A coil spring presses a lever, so that its roller snaps into a notched wheel. The guide passes the spring's force to the lever's pin and keeps the spring from buckling.

Distances run along the spring's axis, from the pin's centre at rest.

- Pin: 2.9 mm diameter, between two lever plates 5.4 mm apart. It moves 11.3 mm along the axis, and meanwhile from 0.6 mm on one side of it to 0.7 mm on the other.
- Spring: 12 mm outside, 1.2 mm wire, 28.2 mm long at rest; 29 to 50 N.
- Fixed abutment: 2 mm thick, inner face at 42.7, with a slot 3.3 mm wide that reaches 4.15 mm to the front of the axis.
- Base plate: 6.2 to 8.2 mm behind the axis, with a slot 3.3 mm wide from 5 to 28 mm.
- At full travel nothing may pass 60 mm.
- 40,000 a year, greased.

All the guiding slots are 3.3 mm wide, so a flat blank of 3 mm DC01 does the whole job: stamped, tumbled and zinc plated.

The nose is 5 mm wide and stands between the lever plates with 0.2 mm on each side. Its end is flat, because the pin wanders by 1.3 mm across it; at 3 mm thick it always stays under the pin.

The spring sits on shoulders at 14.5 mm, which gives it 28.2 mm up to the abutment. The front shoulder reaches 6.5 mm from the axis, just past the coil. The rear one reaches 8 mm, into the slot of the base plate, and so guides that end of the piece.

Inside the spring runs a blade of 8 x 3 mm. Its diagonal is 8.5 mm in a 9.6 mm bore. It ends at 45.2, already 0.5 mm through the abutment at rest, so it cannot drop out of its slot. At full travel it reaches about 56.5 mm.

CAD program (FreeCAD, mm):

```python
"""Spring guide."""

import math
import FreeCAD as App
import Part
from FreeCAD import Vector

GAP = 0.1
REAR_Z = 8
CHEEK_T = 2
STAR_ROOT, STAR_TIP, STAR_FLANK, STAR_Z, ROLLER_D, ROLLER_L, ROLLER_BORE = 8.5, 15.5, 10, 13.7, 10, 5, 3
LEVER_PIN_D = ROLLER_BORE - GAP
SPRING_Z, SPRING_SEAT, ABUTMENT_Y = STAR_Z + ROLLER_L / 2, 14.5, 57.5
GUIDE_W = 8
GUIDE_T = 3
GUIDE_SHOULDER = 4.5
SNAP_SPRING = (1.2, 12, 9, 44)


def polar(radius, angle):
    return radius * math.cos(math.radians(angle)), radius * math.sin(math.radians(angle))


def roller_seat():
    """Distance from the shaft of a roller that lies on both flanks of a notch of the star."""
    tip_x, tip_y = polar(STAR_TIP, 45)
    chord = math.hypot(tip_x - STAR_ROOT, tip_y)
    rise = math.sqrt(STAR_FLANK**2 - chord**2 / 4) / chord
    x, y = (tip_x + STAR_ROOT) / 2 - tip_y * rise, tip_y / 2 + (tip_x - STAR_ROOT) * rise
    return x + math.sqrt((STAR_FLANK + ROLLER_D / 2) ** 2 - y**2)


LEVER_Y = roller_seat()
SNAP_FITTED = ABUTMENT_Y - LEVER_Y - SPRING_SEAT

nose, blade, rear, front = ROLLER_L / 2, GUIDE_W / 2, SPRING_Z - REAR_Z - 0.2, -SNAP_SPRING[1] / 2 - 0.5
neck, seat, tip = SPRING_SEAT - GUIDE_SHOULDER, SPRING_SEAT, SPRING_SEAT + SNAP_FITTED + CHEEK_T + 0.5
corners = [(nose, LEVER_PIN_D / 2), (nose, neck), (rear, neck), (rear, seat), (blade, seat), (blade, tip), (-blade, tip), (-blade, seat),
           (front, seat), (front, neck), (-nose, neck), (-nose, LEVER_PIN_D / 2)]
points = [Vector(-GUIDE_T / 2, y, z) for y, z in corners]
guide = Part.Face(Part.makePolygon(points + points[:1])).extrude(Vector(GUIDE_T, 0, 0))
guide = guide.makeFillet(0.6, [e for e in guide.Edges if e.BoundBox.XLength > GUIDE_T / 2])

result = guide
Part.show(result)
```
